- Job: finish the top front edge of a 1U server and let extra cooling air in above its drives.
- Datum: x from the server's middle, y back from the rack post face, z up from the underside.
- Six dividers at x = -212.5 to 157.5, pitch 74. Their top flanges lie at z = 42, with a 3.2 mm hole 6 mm right of each divider at y = -5. Two more such holes are at x = 177 and 206.
- The first divider's front edge is at y = -23; the gap from it to the server's left side, x = -217.2, must be covered.
- A loose bar, front edge y = -22.9, z = 38 to 38.8, must be kept from sliding forward.
- A port panel fills x = 158.7 to 217 up to z = 41.9, front at y = -26.
- A fixed roof starts at y = 0, top z = 43.
- Visible and handled; indoor air. 20,000 a year.

The strip is an angle of 1.0 mm galvanised steel from a progressive die, powder-coated black because it is the visible edge. Its top lies on the divider flanges and finishes level with the roof at z = 43. The front leg drops to z = 38, and its back face at y = -23 shuts the loose bar in with 0.1 mm to spare.

Air enters through 65 slots, thirteen to a bay, each 3.4 mm wide. They run from z = 39.4 up through the bend and 3 mm into the top, so they start just above the bar. On the front face they open 65 x 3.4 x 3.6, about 800 mm². The webs between them are 2.3 mm, over twice the sheet.

At the left a longer leg runs down to z = 1 and covers the gap beside the first divider. At the right the top reaches forward to y = -26, level with the port panel. Eight countersunk rivets leave nothing standing above the top.

CAD program (CadQuery, mm):

```python
"""Vent strip."""

import cadquery as cq

WIDTH = 434.4
HEIGHT = 43
FACE = -24
SKIN, INNER = 1.0, 0.8  # sheet of pan, roof and cover; of the pieces inside
CEILING = HEIGHT - SKIN
RIVET_HOLE = 3.2
RIVET_HEAD = 4.3
BAY_PITCH, ROW_PITCH, TRAY_Z = 74, 18, 2
DIVIDERS = [-212.5 + i * BAY_PITCH for i in range(6)]
FLANGE_X = 6
STRIP_RIVET = -5
LINTEL_Z = TRAY_Z + 2 * ROW_PITCH
PANEL_FRONT = -26
PANEL_RIVETS = [(177, -2), (206, -2)]
STRIP_RIVETS = [(x + FLANGE_X, STRIP_RIVET) for x in DIVIDERS] + [(x, STRIP_RIVET) for x, _ in PANEL_RIVETS]


def block(x, y, z):
    return cq.Workplane(origin=(x[0], y[0], z[0])).box(x[1] - x[0], y[1] - y[0], z[1] - z[0], centered=False)


left, right = -WIDTH / 2, DIVIDERS[-1] + INNER / 2

# Sheet bent at a radius of one thickness
strip = (
    cq.Workplane("YZ", origin=(left, 0, 0))
    .moveTo(-0.1, HEIGHT)
    .lineTo(FACE + 2 * SKIN, HEIGHT)
    .tangentArcPoint((-2 * SKIN, -2 * SKIN))
    .lineTo(FACE, LINTEL_Z)
    .lineTo(FACE + SKIN, LINTEL_Z)
    .lineTo(FACE + SKIN, CEILING - SKIN)
    .tangentArcPoint((SKIN, SKIN))
    .lineTo(-0.1, CEILING)
    .close()
    .extrude(right - left)
)

strip = (
    strip
    .union(block((left, DIVIDERS[0]), (FACE, FACE + SKIN), (SKIN, CEILING - SKIN)))  # this leg lies on the first divider's edge
    .union(block((left, WIDTH / 2), (FACE + 2 * SKIN, -0.1), (CEILING, HEIGHT)))
    .union(block((right + SKIN, WIDTH / 2), (PANEL_FRONT, -0.1), (CEILING, HEIGHT)))  # over the port panel
)

vents = [(x + (i + 0.5) * BAY_PITCH / 13, HEIGHT - 0.6) for x in DIVIDERS[:-1] for i in range(13)]
strip = strip.cut(cq.Workplane("XZ", origin=(0, FACE + 3, 0)).pushPoints(vents).rect(3.4, 6).extrude(4))

# Countersunk rivet seats
strip = (
    strip.faces(">Z")
    .workplane(origin=(0, 0, HEIGHT))
    .pushPoints(STRIP_RIVETS)
    .cskHole(RIVET_HOLE, RIVET_HEAD, 90)
)

result = strip
```
